A small motor drives each rotor of a toy drone through one right-angle gear stage. We need the gear on the motor's shaft: 1.2 million a year, pushed on with a hand press and never adjusted.

Distances run along the shaft from the motor's front face.
- Shaft: 1.0 mm across, 5 mm long; a boss at its foot stands 0.5 mm out.
- It drives a nylon crown gear with 48 teeth, module 0.3 and a 20° pressure angle, at a ratio of 4. The crown's teeth lie from 1.6 to 2.4 mm.
- The shaft's axis is 1.89 mm above the crown's pitch plane. The crown's tips stand 0.27 mm above that plane and its roots 0.42 mm below.
- The motor, with this gear on, is lifted through a slot 5 mm wide.
- Torque 1.04 mN·m at full throttle, up to 35,200 rpm, in some dust. A blocked rotor stalls the motor at about 4 mN·m, until its current is cut after 0.3 s.

A ratio of 4 against 48 teeth makes 12 teeth, with a pitch radius of 1.8 mm. That few would be undercut at 20°, which needs a profile shift of about (17 - 12) / 17 = 0.29. I use 0.3, which also matches the given axis height of 1.89 mm. The cost is a sharp crest, only about 0.08 mm wide, so the mould must fill well there.

Acetal runs well against nylon and keeps its size in damp air. The tooth force at full throttle is 1.04 mN·m / 1.8 mm = 0.58 N. Even at the tip, carried on the 0.8 mm that meshes, it bends the tooth's root to about 16 MPa, which acetal stands easily. A blocked rotor raises the force to 4 / 1.8 = 2.2 N and the stress to about 60 MPa. That is just under acetal's yield of some 65 MPa, so the tooth has little to spare in those 0.3 s and relies on the current being cut.

The gear is 4.4 mm across and passes the slot. It clears the crown's roots by 0.12 mm, and its thinned teeth leave some backlash. The bore is 0.97 mm, a press fit, and the length of 3.5 mm gives grip on the shaft while leaving room for the motor's boss.

The part in CadQuery (millimetres):

```python
"""Pinion. Involute teeth with a profile shift; one tooth points along -y.

The shaft runs along z; z = 0 is the gear's end toward the motor, pressed on to 1.1 mm from the motor's front face.
"""

import math
import cadquery as cq

MODULE = 0.3
PINION_TEETH = 12
SHIFT = 0.3
PRESSURE = 20
DEDENDUM = 1.4
PINION_L = 3.5
PINION_BORE = 0.97
BACKLASH = 0.04


def polar(r, degrees, centre=(0, 0)):
    return centre[0] + r * math.cos(math.radians(degrees)), centre[1] + r * math.sin(math.radians(degrees))


pitch, angle = MODULE * PINION_TEETH / 2, math.radians(PRESSURE)
base, tip, root = pitch * math.cos(angle), pitch + MODULE * (1 + SHIFT), pitch - MODULE * (DEDENDUM - SHIFT)


def flank(r, middle, side):
    roll = math.acos(min(1, base / r))
    half = (math.pi / 2 + 2 * SHIFT * math.tan(angle) - BACKLASH / MODULE) / PINION_TEETH + math.tan(angle) - angle - math.tan(roll) + roll
    return polar(r, middle + side * math.degrees(half))


profile = cq.Workplane("XY").moveTo(*flank(root, -90, -1))
for k in range(PINION_TEETH):
    at = 360 * k / PINION_TEETH - 90
    profile = (
        profile.lineTo(*flank(base, at, -1))
        .threePointArc(flank((base + tip) / 2, at, -1), flank(tip, at, -1))
        .lineTo(*flank(tip, at, 1))
        .threePointArc(flank((base + tip) / 2, at, 1), flank(base, at, 1))
        .lineTo(*flank(root, at, 1))
    )
    if k < PINION_TEETH - 1:
        profile = profile.lineTo(*flank(root, at + 360 / PINION_TEETH, -1))

pinion = (
    profile.close()
    .extrude(PINION_L)
    .faces(">Z")
    .workplane(origin=(0, 0, 0))
    .hole(PINION_BORE)
)

result = pinion
```
